- Closes the wiring room of a 250 V limit switch; comes off for wiring.
- Datum: mounting face z 0, centre of the base; +y toward the operating head, which starts at y 32, but above z 21 only at y 32.3.
- Base rim: z 6, rising at 45° (13 radius at the foot) to z 20.3 at y 24.7. The screws' spacers hold the cover 0.8 off it and squeeze a 1 mm gasket to that. Base 28.5 wide; room inside 24 x 44.6. At the cable end, beyond y -24.5, the base steps up to a ledge at z 7.4.
- M3 pan-head screws at (±10.5, -20.6) and (0, 28), on metal spacers.
- Cable boot: rubber, neck 11.5, groove 1.8 wide, axis z 15.2, in the end wall near y -24.
- Mounting screw heads, 7 across, at (±10.5, ±28), must stay reachable.
- Contact block inside: 19.4 wide, up to z 21.8. A lever hub turns above z 29.
- Label 22 x 26 x 0.2 on top.
- Oil, coolant, IP65, -10 to +50 °C. 200,000 a year.

The cover lies over live parts and meets oil, so it is moulded in flame-retardant glass-filled nylon.

- Most walls are 1.8 mm, to match the boot's groove and to cool evenly. The outside has at least 1° of draft.
- The top is at z 25. Its inner face, at 23.2, clears the block by 1.4 mm, and the screw heads stay below the hub.
- The lower edge follows the base's rim, so the mould parts along that curve. Only the boot's hole needs a slide. It is 11 mm, so it squeezes the 11.5 mm neck.
- Toward the head the cover narrows to a tongue 13 mm wide. It passes between the two mounting screw heads with about 0.4 mm on each side and carries the third cover screw.
- At the cable end the room's corners step in round the other two screws, which keeps them outside the sealed space.
- The label lies in a 0.2 mm recess.

The model, in CadQuery:

```python
"""Cover."""

from math import radians, tan
import cadquery as cq

DRAFT = 1
FINE_DRAFT = 0.6
BASE_W, BASE_L, BASE_H = 28.5, 64, 20.3
MOUNT_X = 21
MOUNT_Y = 56
LEDGE_Y = -24.5
SEAM_Z, SEAM_Y, SEAM_R = 6, 24.7, 13
GASKET_GAP = 0.8
COLUMN_W = 7.4
ROOM_W = 24
ROOM_L = 44.6
COVER_H, COVER_L, WALL = 25, 48.2, 1.8
COVER_W = BASE_W - 2 * COVER_H * tan(radians(DRAFT))
TONGUE_W, TONGUE_Y, END_LEAN = 13, BASE_L / 2, 10
COVER_SCREWS = [(-MOUNT_X / 2, -20.6), (MOUNT_X / 2, -20.6)]
TONGUE_SCREW = (0, MOUNT_Y / 2)
COVER_SEAT = COVER_H - 1.4
LABEL_W, LABEL_L, LABEL_T, LABEL_R = 22, 26, 0.2, 1.5
CABLE_Z = 15.2
BOOT_HOLE = 11


def outline(half, z):
    """Closed wire at height z. half lists the square corners at +x as (x, y, radius)."""
    corners = half + [(-x, y, r) for x, y, r in reversed(half)]
    points = [cq.Vector(x, y, z) for x, y, _ in corners]
    arcs = []
    for i, (_, _, r) in enumerate(corners):
        corner = points[i]
        start = corner + (points[i - 1] - corner).normalized() * r
        end = corner + (points[(i + 1) % len(points)] - corner).normalized() * r
        center = start + end - corner
        arcs.append((start, center + (corner - center).normalized() * r, end))
    edges = []
    for i, arc in enumerate(arcs):
        edges.append(cq.Edge.makeLine(arcs[i - 1][2], arc[0]))
        edges.append(cq.Edge.makeThreePointArc(*arc))
    return cq.Wire.assembleEdges(edges)


def above_seam(lift):
    """All that lies more than lift above the base's rim."""
    crest = SEAM_Y - lift * tan(radians(22.5))
    foot = (crest - BASE_H + SEAM_Z, SEAM_Z + lift)
    return (
        cq.Workplane("YZ", origin=(-BASE_W, 0, 0))
        .polyline([(LEDGE_Y, SEAM_Z + lift), foot, (crest, BASE_H + lift),
                   (BASE_L, BASE_H + lift), (BASE_L, 2 * COVER_H), (LEDGE_Y, 2 * COVER_H)])
        .close()
        .extrude(2 * BASE_W)
        .edges(cq.selectors.NearestToPointSelector((0, *foot)))
        .fillet(SEAM_R - lift)
    )


def room(z):
    """Plan of the wiring room at height z, with a column in each corner at the cable end."""
    draft = (COVER_H - WALL - z) * tan(radians(DRAFT))
    x, y = ROOM_W / 2 + draft, ROOM_L / 2 + draft
    column_x = MOUNT_X / 2 - COLUMN_W / 2 + draft
    column_y = COVER_SCREWS[0][1] + COLUMN_W / 2 - draft
    return outline(
        [(column_x, -y, 0.8 + draft), (column_x, column_y, 2.8 - draft),
         (x, column_y, 0.8 + draft), (x, y, 0.8 + draft)],
        z,
    )


def cover_plan(z):
    """The cover's outline at height z. Its shoulders and its tongue lean away from the head."""
    draft, lean = (COVER_H - z) * tan(radians(DRAFT)), (BASE_H + GASKET_GAP - z) * tan(radians(END_LEAN))
    x, tongue_x = COVER_W / 2 + draft, TONGUE_W / 2 + draft
    shoulder = COVER_L / 2 + lean
    return outline(
        [(x, -COVER_L / 2 - draft, 1 + draft), (x, shoulder, 1 + draft),
         (tongue_x, shoulder, 3), (tongue_x, TONGUE_Y + lean, 2)],
        z,
    )


def cover_hollow():
    hollow = cq.Solid.makeLoft([room(-WALL), room(COVER_H - WALL)], True)
    return cq.Workplane(obj=hollow).faces(">Z").edges().fillet(0.6)


cover = (
    cq.Workplane(obj=cq.Solid.makeLoft([cover_plan(0), cover_plan(COVER_H)], True))
    .faces(">Z").edges().fillet(0.3)
    .intersect(above_seam(GASKET_GAP))
    .cut(cover_hollow())
)

label = (
    cq.Workplane("XY", origin=(0, 0, COVER_H))
    .rect(LABEL_W + 0.4, LABEL_L + 0.4)
    .extrude(-LABEL_T)
    .edges("|Z").fillet(LABEL_R + 0.2)
)

screws = cq.Workplane("XY", origin=(0, 0, COVER_SEAT)).pushPoints([*COVER_SCREWS, TONGUE_SCREW])
seats = screws.circle(2.9).extrude(WALL)
screw_hole = cq.Solid.makeCone(
    1.6, 1.6 + COVER_H * tan(radians(FINE_DRAFT)), COVER_H, cq.Vector(0, 0, 0), cq.Vector(0, 0, -1)
)
screw_holes = screws.eachpoint(lambda loc: screw_hole.moved(loc), True)

boot_hole = (
    cq.Workplane("XZ", origin=(0, -COVER_L / 2, CABLE_Z))
    .circle(BOOT_HOLE / 2)
    .extrude(2 * WALL, both=True)
)

result = cover.cut(label).cut(seats).cut(screw_holes).cut(boot_hole)
```
